A camera robot's upper arm is a box: two edge bars and a root block, closed by a plate on each side. This is the outer one. Datum: the shoulder axis, x along the arm.

- The box's edges are tangents to a 60 mm radius at x = 0 and a 46.5 mm radius at x = 795.
- M5 threads lie 8.5 mm inside both edges, at 47 mm from the root tangent point and every 96 mm after, eight per edge. Eight more are on a 100 mm circle at the root, from 22.5°.
- Eight M10 screws on a 68 mm circle, from 0°, heads 16 mm across, must come out with the plate in place.
- A 5 mm gauge pin passes at (71.8, 17.9).
- The elbow drive starts at x = 744.5. Its cable leaves the box near x = 710, on the centreline.
- A 12 mm cable sleeve slides over the root's edge with up to 10 N.
- The box carries 140 N m at the root. 100 a year.

As a wall of the box, the plate works on edge, where it is deep: about 118 mm just past the root block. Taking half of 140 N m, 3.04 mm of 6061-T6 sees 70 000 / 7030 = 10 MPa. The thin sheet is therefore enough, and weight saved here helps the shoulder.

It is laser cut to the two tangents and the root arc, and ends square at x = 743.9, 0.6 mm short of the elbow drive. A notch 30 mm wide, open at that end and starting at x = 683, lets the cable out. Its inner corners have a 5 mm radius.

The M10 heads pass through 17.5 mm holes, so the arm comes off without opening the box. Twenty-four 5.5 mm holes take the M5 screws, and another passes the gauge pin.

A laser leaves a sharp edge that would cut the sliding sleeve, so the outer rim is rounded to 1.5 mm on a mill. Powder coating follows.

CAD program (build123d, mm):

```python
"""Upper arm outer plate."""

import math
from dataclasses import dataclass
from build123d import *

GAUGE_11 = 3.04
RIM_R = 1.5
ZERO_PIN_D = 5
UPPER_LENGTH = 795
BIG_OUTPUT_CIRCLE = 68
SMALL_FLANGE_D = 93
SHOULDER_STOP_R = 74
UPPER_ROOT_R = 60
UPPER_TIP_R = SMALL_FLANGE_D / 2
UPPER_STATIONS = [47 + 96 * k for k in range(8)]
UPPER_SCREW_IN = 8.5
UPPER_RAIL_TO = 743
ROOT_CIRCLE = 100
ZERO_ANGLE = 14  # from the arm's axis to the hole for the gauge pin, which sets the shoulder's zero with the arm upright
NOTCH_W, NOTCH_FROM = 30, 683
CLEARANCE = {2.5: 2.9, 3: 3.4, 4: 4.5, 5: 5.5, 6: 6.6, 8: 9, 10: 11}
COUNTERBORE = {3: (6, 3.5), 4: (8, 4.5), 5: (9.5, 5.5), 6: (11, 6.5), 8: (13.5, 8.5), 10: (17.5, 7)}
UP = (0, 0, 1)
DOWN = (0, 0, -1)
BOTH = (-1, 1)


def polar(r, degrees):
    return r * math.cos(math.radians(degrees)), r * math.sin(math.radians(degrees))


def ring(d, count, z, start=None):
    """Points on a bolt circle, half a step off the x axis unless a start angle is given."""
    start = 180 / count if start is None else start
    return [(*polar(d / 2, start + 360 * k / count), z) for k in range(count)]


@dataclass
class Holes:
    """Like holes: their mouths, their direction, and the diameter and depth that are drilled."""

    places: list
    along: tuple
    d: float
    depth: float
    blind: bool = False
    tap: float = 0
    thread: float = 0
    counterbore: tuple = (0, 0)
    countersink: float = 0
    fit: bool = False

    def cutter(self):
        r = self.d / 2
        mouth = self.tap / 2 or r
        side = [(mouth, 0)]
        if self.counterbore[0]:
            side = [(self.counterbore[0] / 2, 0), (self.counterbore[0] / 2, self.counterbore[1]), (mouth, self.counterbore[1])]
        if self.countersink:
            side = [(self.countersink / 2, 0), (mouth, self.countersink / 2 - mouth)]
        if self.tap and self.blind:
            side += [(mouth, self.thread), (r, self.thread)]
        side.append((r if self.blind else mouth, self.depth))
        point = r / math.tan(math.radians(59)) if self.blind and self.d < 13 else 0
        outline = Wire.make_polygon([(x, 0, z) for x, z in [(0, 0), *side, (0, self.depth + point)]])
        return Solid.revolve(Face(outline), 360, Axis.Z)

    def seats(self, lift=0):
        """Where the heads of their screws bear."""
        way = Vector(self.along)
        return [Plane(Vector(p) + way * (self.counterbore[1] - lift), z_dir=-way).location for p in self.places]


def cleared(m, places, along, depth):
    return Holes(places, along, CLEARANCE[m], depth)


def drill(*sets):
    """Cuts sets of holes into the part that is being built."""
    for holes in sets:
        with Locations(*[Plane(p, z_dir=holes.along) for p in holes.places]):
            add(holes.cutter(), mode=Mode.SUBTRACT)


@dataclass
class Taper:
    """A link's outline: two circles on the x axis and their tangents."""

    root: float
    tip: float
    length: float

    @property
    def angle(self):
        return math.degrees(math.asin((self.root - self.tip) / self.length))

    def point(self, along, inset, side):
        """So far along an edge from where it leaves the root circle, and so far inside it."""
        p = Vector(along, self.root - inset).rotate(Axis.Z, -self.angle)
        return p.X, side * p.Y

    def inward(self, side):
        """Square to an edge."""
        return (*polar(-1, side * (90 - self.angle)), 0)

    def points(self, stations, inset, z):
        return [(*self.point(s, inset, side), z) for side in BOTH for s in stations]

    def outline(self, end=None):
        """With both ends round, or cut off square to the axis at end."""
        run = end or math.sqrt(self.length**2 - (self.root - self.tip) ** 2)
        a, b, c, d = self.point(run, 0, 1), self.point(0, 0, 1), self.point(0, 0, -1), self.point(run, 0, -1)
        with BuildSketch() as sketch:
            with BuildLine():
                Line(a, b)
                ThreePointArc(b, (-self.root, 0), c)
                Line(c, d)
                Line(d, a) if end else ThreePointArc(d, (self.length + self.tip, 0), a)
            make_face()
        return sketch.sketch

    def rail(self, side, z):
        """Where a rail lies: its x along the edge, its z inward."""
        start = Vector(*self.point(0, 0, side), z)
        return Plane(start, x_dir=Vector(*self.point(1, 0, side), z) - start, z_dir=Vector(*self.point(0, 1, side), z) - start).location


UPPER_TAPER = Taper(UPPER_ROOT_R, UPPER_TIP_R, UPPER_LENGTH)
HUB_SCREWS = ring(BIG_OUTPUT_CIRCLE, 8, 0, 0)
SHOULDER_ZERO = polar(SHOULDER_STOP_R, ZERO_ANGLE)
plate_zero_hole = cleared(ZERO_PIN_D, [(*SHOULDER_ZERO, 0)], UP, GAUGE_11)
outer_screw_holes = cleared(5, UPPER_TAPER.points(UPPER_STATIONS, UPPER_SCREW_IN, GAUGE_11) + ring(ROOT_CIRCLE, 8, GAUGE_11), DOWN, GAUGE_11)

with BuildPart() as plate:
    with BuildSketch():
        add(UPPER_TAPER.outline(UPPER_RAIL_TO))
        with Locations((NOTCH_FROM, 0)):
            RectangleRounded(100, NOTCH_W, 5, align=(Align.MIN, Align.CENTER), mode=Mode.SUBTRACT)
    extrude(amount=GAUGE_11)
    fillet(plate.edges().group_by(Axis.Z)[-1], RIM_R)  # the arm sleeve slides over this rim
    drill(outer_screw_holes, plate_zero_hole, Holes(HUB_SCREWS, UP, COUNTERBORE[10][0], GAUGE_11))

result = plate.part
```
